Two spur gears in the side of a robot's wrist run in grease behind an open face. The face needs a lid that keeps grease in and dust out, and that comes off for service.

Datum: the upper gear's axis in the housing's face, y up.
- The face is bounded by arcs of 68 mm radius about the datum and 52 mm about (0, -84), joined by tangents. Its rim is 13 mm wide.
- M5 threads, 12 mm deep: (±57.8, 21), (0, 61.5), (±43.9, -95.8), (0, -129.5).
- Gear end screws stop 2.8 mm short of the face.
- Fresh grease must go in and old grease out with the lid on, through M10x1 plugs with 8 mm of thread and a collar 3 mm high.
- The wrist dips between sacks: stay within 20 mm of the face, with nothing that tears paper.

400 a year.

The end screws stay below the face, so the lid can be flat inside and needs no hollow. That makes it a plate: milled from 6061 to the outline of the face and painted.

I make it 12 mm thick. The widest gap between screws is about 118 mm, and over that length the plate must press evenly on liquid gasket. The same thickness takes the plugs' 8 mm thread and still leaves 6 mm under each M5 head after a 6 mm counterbore. The heads then lie 1 mm below the flat top.

A 2 mm chamfer runs round the outer edge to let a sack slide off. A 5 mm one would bare the screw heads: at their outer edges, 2.25 mm in from the lid's, its slope is down to 9.25 mm above the face while the heads reach 11 mm, so up to 1.75 mm of steel would stand out and could tear paper. With 2 mm, the 10 mm counterbores reach to 1.5 mm from the lid's edge, where the slope is at 11.5 mm, so the heads lie below it all round.

The two grease ports are on the centre line at y = -20 and y = -110, one over each gear. New grease pumped in at one pushes the old out past both gears at the other. On the flat top the plugs' collars would stand 3 mm above the lid and catch sacks too, so each port has a counterbore 16 mm wide and 3.5 mm deep. The 14 mm collars then lie 0.5 mm below the top, and 8.5 mm of thread is left for the plugs' 8 mm.

CAD program (CadQuery, mm):

```python
"""Gear cover."""

import math
import cadquery as cq

CLEAR = {3: 3.4, 4: 4.5, 5: 5.5, 6: 6.6, 8: 9, 10: 11, 12: 13.5, 20: 22}
SINK = {3: 6.5, 4: 8, 5: 10, 6: 11, 8: 15, 10: 18, 12: 20, 20: 40}


def sind(a):
    return math.sin(math.radians(a))


def cosd(a):
    return math.cos(math.radians(a))


def ring(r, angles):
    return tuple((r * cosd(a), r * sind(a)) for a in angles)


def oblong(r0, r1, distance):
    """A sketch round two circles: r0 at the origin, r1 toward -y."""
    a = math.degrees(math.asin((r0 - r1) / distance))
    top, low = (r0 * cosd(a), -r0 * sind(a)), (r1 * cosd(a), -distance - r1 * sind(a))
    return (
        cq.Workplane("XY")
        .moveTo(*top)
        .threePointArc((0, r0), (-top[0], top[1]))
        .lineTo(-low[0], low[1])
        .threePointArc((0, -distance - r1), low)
        .close()
    )


PLUG_M = 10

DROP = 50 + 34  # from the upper gear's axis to the lower gear's
CHEEK_R = (68, 52)
CHEEK_SCREWS = ring(61.5, (20, 90, 160)) + tuple((x, y - DROP) for x, y in ring(45.5, (-15, -90, 195)))
GEAR_COVER_T, GEAR_COVER_EDGE, GEAR_COVER_SINK = 12, 2, 6  # an edge over 3.25 would bare the screw heads
GEAR_COVER_PLUGS = ((0, -20), (0, -110))
PORT_SINK_D, PORT_SINK = 16, 3.5  # the plugs' collars lie below the top


def make_gear_cover():
    return (
        oblong(*CHEEK_R, DROP)
        .extrude(GEAR_COVER_T)
        .faces(">Z")
        .edges()
        .chamfer(GEAR_COVER_EDGE)
        .faces(">Z")
        .workplane(origin=(0, 0, GEAR_COVER_T))
        .pushPoints(CHEEK_SCREWS)
        .cboreHole(CLEAR[5], SINK[5], GEAR_COVER_SINK)
        .faces(">Z")
        .workplane(origin=(0, 0, GEAR_COVER_T))
        .pushPoints(GEAR_COVER_PLUGS)
        .cboreHole(PLUG_M, PORT_SINK_D, PORT_SINK)
    )


result = make_gear_cover()
```
